At the end of each drone arm, one part must hold the motor on the tube and house its controller. The datum is where the motor's vertical axis crosses the arm's axis; x runs outward, z up.

- Tube: 35 mm outside, carbon, ending at x = −46, with a 4 mm cross pin from above at x = −77. It must be removable.
- Motor: sits at z = 3 on a 28 mm pilot and four M4 screws on a 25 mm square. Its leads come down at x = 31 through a 12 mm bushing made for a 3 mm plate. The 84 mm rotor turns 1 mm above the seat.
- Controller: 32 along x, 56 across, 13 high, on a round cover 84 mm across that closes the underside at z = −21. The cover has four M3 screws at radius 36.5, at 45° to the arm.
- Supply leads arrive through the tube, in an 18 mm sleeve.

Thrust is 105 N, torque 6 N·m. Spray mist all day. 900 a year.

Motor, tube and controller have to stay in line, so I mill the whole pod from one block of 6061-T6 and anodise it.

The housing is an 84 mm cup, no wider than the rotor above it. It has a 2.5 mm wall and a 3 mm deck, which carries the motor and suits the bushing. Inside it is 21 mm deep, 8 more than the controller, which leaves room for the motor leads. Four bosses take the cover's screws and stay clear of the controller.

The tube enters a 35.1 mm bore for 45 mm and stops on a shoulder. A 1.5 mm slit and two M4 screws in a side lug clamp it, since carbon shouldn't be threaded. At the mouth, thrust gives only 105 × 91 mm = 9.6 N·m. The cross pin's hole sets the motor upright. An 18 mm way leads the wires from the tube into the cup.

The model, in CadQuery:

```python
"""Pod."""

import math
import cadquery as cq

MOTOR_R = 825
CLEAR = {3: 3.4, 4: 4.5, 5: 5.5, 6: 6.6}  # clearance holes
LEAD_IN = 0.5
TUBE_D = 35
TUBE_L = 510
FOLD_R = 250
WAY_D = 18
TONGUE_SHOULDER = 19
TUBE_PIN = (4, 5)
POD_PIN_X = -77
POD_D = 84
POD_Z0 = -21
POD_Z1 = 3
POD_WALL = 2.5
POD_DECK = 3
SOCKET_END, SOCKET_ROOT, SOCKET_OD, POD_BORE = -91, -43, 41, TUBE_D + 0.1
TUBE_STOP = FOLD_R + TONGUE_SHOULDER + TUBE_L - MOTOR_R
LUG_Y, LUG_HALF, LUG_BOLTS, LUG_BOLT_Y, LUG_SEAT, POD_FILLET = 28, 7, (-84, -70), 23.5, 8, 6.5  # the clamp's lug
SLIT, SLIT_R, SLIT_END = 1.5, 20, (-70, 35.5)
NECK_WAY = (WAY_D, -8.5)  # diameter and height
COVER_BOLT_R, COVER_BOSS_R = 36.5, 4.5
MOTOR_BOLTS, CARRIER_PILOT, PHASE_HOLE = 25, 28, (31, 12)
COVER_TAP = 8
NECK_WAY_L = 10


def pod_body():
    body = cq.Workplane("XY", origin=(0, 0, POD_Z0)).circle(POD_D / 2).extrude(POD_Z1 - POD_Z0)
    root = cq.Workplane("XY", origin=(SOCKET_ROOT, -SOCKET_OD / 2, POD_Z0)).box(
        -SOCKET_ROOT, SOCKET_OD / 2 + LUG_Y, POD_Z1 - POD_Z0, centered=False
    )
    return (
        body.union(root)
        .edges("|Z")
        .filter(lambda e: -POD_D / 2 < e.Center().x < -POD_D / 4)
        .fillet(POD_FILLET + 2)
    )


def pod_room():
    height = POD_Z1 - POD_DECK - POD_Z0
    floor = cq.Workplane("XY", origin=(0, 0, POD_Z0))
    bosses = floor.polarArray(COVER_BOLT_R, 45, 360, 4).circle(COVER_BOSS_R).extrude(height)
    return (
        floor.circle(POD_D / 2 - POD_WALL)
        .extrude(height)
        .cut(bosses)
        .edges("|Z")
        .filter(lambda e: math.hypot(e.Center().x, e.Center().y) > COVER_BOLT_R + 2 and abs(e.Center().y) > 1)
        .fillet(5.5)
    )


def pod_socket():
    """The tube clamp with its lug."""
    length = SOCKET_ROOT - SOCKET_END
    lug = cq.Workplane("XY", origin=(SOCKET_END, 0, -LUG_HALF)).box(length, LUG_Y, 2 * LUG_HALF, centered=False)
    return (
        cq.Workplane("YZ", origin=(SOCKET_END, 0, 0))
        .circle(SOCKET_OD / 2)
        .extrude(length)
        .union(lug)
        .edges("|X")
        .edges("<Y")
        .fillet(POD_FILLET)
    )


pod = pod_body().union(pod_socket()).cut(pod_room())

tube_bore = (
    cq.Workplane("XY")
    .polyline([
        (SOCKET_END, 0),
        (SOCKET_END, POD_BORE / 2 + LEAD_IN),
        (SOCKET_END + LEAD_IN, POD_BORE / 2),
        (TUBE_STOP, POD_BORE / 2),
        (TUBE_STOP, 0),
    ])
    .close()
    .revolve(360, (0, 0, 0), (1, 0, 0))
)
neck_way = cq.Workplane("YZ", origin=(TUBE_STOP, 0, NECK_WAY[1])).circle(NECK_WAY[0] / 2).extrude(NECK_WAY_L)
pin_hole = cq.Workplane("XY", origin=(POD_PIN_X, 0, SOCKET_OD / 2)).circle(TUBE_PIN[0] / 2).extrude(-TUBE_PIN[1])
slit = (
    cq.Workplane("XY", origin=(SLIT_END[0] - SLIT_R, SLIT_END[1], 0))
    .slot2D(4 * SLIT_R, 2 * SLIT_R)
    .extrude(SLIT / 2, both=True)
)
pod = pod.cut(tube_bore).cut(neck_way).cut(pin_hole).cut(slit)

lug_bolts = [(x, LUG_BOLT_Y) for x in LUG_BOLTS]
pod = (
    pod.cut(cq.Workplane("XY").pushPoints(lug_bolts).circle(4 / 2).extrude(SOCKET_OD / 2, both=True))
    .cut(cq.Workplane("XY").pushPoints(lug_bolts).circle(CLEAR[4] / 2).extrude(SOCKET_OD))
    .cut(cq.Workplane("XY", origin=(0, 0, LUG_HALF)).pushPoints(lug_bolts).circle(LUG_SEAT / 2).extrude(SOCKET_OD))
)

deck = cq.Workplane("XY", origin=(0, 0, POD_Z1))
pod = (
    pod.cut(deck.circle(CARRIER_PILOT / 2).extrude(-POD_DECK))
    .cut(deck.rarray(MOTOR_BOLTS, MOTOR_BOLTS, 2, 2).circle(CLEAR[4] / 2).extrude(-POD_DECK))
    .cut(deck.pushPoints([(PHASE_HOLE[0], 0)]).circle(PHASE_HOLE[1] / 2).extrude(-POD_DECK))
)

cover_holes = (
    cq.Workplane("XY", origin=(0, 0, POD_Z0))
    .polarArray(COVER_BOLT_R, 45, 360, 4)
    .circle(3 / 2)
    .extrude(COVER_TAP)
)

result = pod.cut(cover_holes)
```
